This is the straight member of a small robot's forearm. It spans two metal hubs whose flange faces stand 109.1 mm apart. From each flange, 22 mm across, a spigot of 10.15 mm diameter reaches 11 mm inwards. Each spigot has an M3 thread across it, 5 mm from the flange face, and both threads open towards the same side of the arm, level with the axis.

The load bends the member in the vertical plane, with about 1.3 N m at the worse end. Swinging the arm adds a smaller sideways moment. The two ends must not turn against each other, or the wrist would stand crooked.

Flat servo leads lie along it under cable ties. Every gram here loads the elbow. We need 2,000 a year, at the lowest cost you can manage.

Drawn 6061 tube of 12.7 mm with a 1.2 mm wall needs only sawing and two holes. Its 10.3 mm bore slides over the spigots with 0.15 mm of play.

Strength is no problem: the section modulus is 114 mm³, so 1.3 N m gives 11 MPa. It weighs 13 g, where a solid bar of the same diameter would weigh 37 g.

The length is 109.1 mm, so both ends butt against the flanges. Each hole is 3.2 mm, close on an M3 screw, and lies 5 mm from its end. The holes go through one wall only, at the side, where vertical bending stresses the metal least. Both are drilled in one jig, because their alignment is what sets the wrist straight with the elbow.

CAD program (OpenSCAD, mm):

```openscad
// Tube. It stands on its elbow end, with z along it; in the arm x points up, and y to the side where the hubs' threads open.

$fn = 96;

M3_CLOSE = 3.2;
TUBE_D = 12.7;
TUBE_WALL = 1.2;
CROSS_HOLE_AT = 5;
TUBE_L = 109.1;

difference() {
    linear_extrude(TUBE_L)
        difference() {
            circle(d = TUBE_D);
            circle(r = TUBE_D / 2 - TUBE_WALL);
        }
    for (z = [CROSS_HOLE_AT, TUBE_L - CROSS_HOLE_AT])  // in the far wall
        translate([0, 0, z])
            rotate([-90, 0, 0])
                cylinder(d = M3_CLOSE, h = TUBE_D);
}
```
